- Holds the pivot of a swing bolt that clamps a furnace lid. Six forks stand round the retort's rim, so 150 are needed a year.
- Datum: the outer face of the rim's steel water jacket, and the top of the flat steel ring under it. The fork meets both. The ring reaches 48 mm out from the jacket.
- Pivot: an M12 × 60 bolt with lock nut, level and along the jacket, 18 mm out and 29.3 mm up.
- Swing bolt: M16 shank, eye 28 mm in diameter and 18 mm wide.
- Motion: from 2° past upright, toward the jacket, out and down to 15° below level. There the fork must stop it.
- Load: an estimated 8 kN, pulling up on the pivot.
- Shop air; the jacket is water-cooled.

A length of 42 mm square S235 bar, sawn 45 mm long, gives both cheeks and the floor in one piece. Two loose cheeks would have to be lined up in the weld six times per furnace. One straight slot and one cross hole are quick to mill, and the steel welds to jacket and ring.

The slot is 19 mm wide, 1 mm more than the eye, and leaves cheeks of 11.5 mm. At 8 kN the pivot presses on them with 8000 / (2 × 11.5 × 12) = 29 MPa. The 9.6 mm of steel over the hole sees 8000 / (4 × 9.6 × 11.5) = 18 MPa in shear.

The slot's floor lies 14.6 mm up. The eye clears it by 0.7 mm, and the folded shank comes to rest on its outer edge at 15° below level, so no separate stop is needed.

The fork is 42 mm deep, which leaves 6 mm of the ring for a weld in front. The top outer edge has a 12 mm bevel.

CAD program (CadQuery, mm):

```python
"""Clamp fork. Its back is welded to the jacket at x = 0; the folded bolt lies on the edge of the slot."""

import math
import cadquery as cq

T13 = 12.7
BASE_H = 100
SHELL_H = 1540
DECK_Z = BASE_H + SHELL_H
RIM_D = 1444
JACKET_Z = DECK_Z + T13
CLAMP_R = 740
CLAMP_Z = 1682
CLAMP_SWING = 105
CLAMP_BOLT = 16
CLAMP_EYE_W = 18
CLAMP_PIN = 12
FORK_L, FORK_W, FORK_H, FORK_BEVEL, FORK_SLOT = 42, 42, 45, 12, CLAMP_EYE_W + 1
CORNER = (False, True, False)

FORK_PIN_X, FORK_PIN_Z, FORK_DROOP = CLAMP_R - RIM_D / 2, CLAMP_Z - JACKET_Z, math.radians(CLAMP_SWING - 90)
FORK_FLOOR = FORK_PIN_Z - CLAMP_BOLT / 2 / math.cos(FORK_DROOP) - (FORK_L - FORK_PIN_X) * math.tan(FORK_DROOP)
FORK_HOLE = CLAMP_PIN + 0.2

slot = cq.Workplane("XY", origin=(0, 0, FORK_FLOOR)).box(FORK_L, FORK_SLOT, FORK_H, centered=CORNER)

result = (
    cq.Workplane("XY")
    .box(FORK_L, FORK_W, FORK_H, centered=CORNER)
    .edges(">Z and >X")
    .chamfer(FORK_BEVEL)
    .cut(slot)
    .copyWorkplane(cq.Workplane("XZ", origin=(FORK_PIN_X, -FORK_W / 2, FORK_PIN_Z)))
    .hole(FORK_HOLE)
)
```
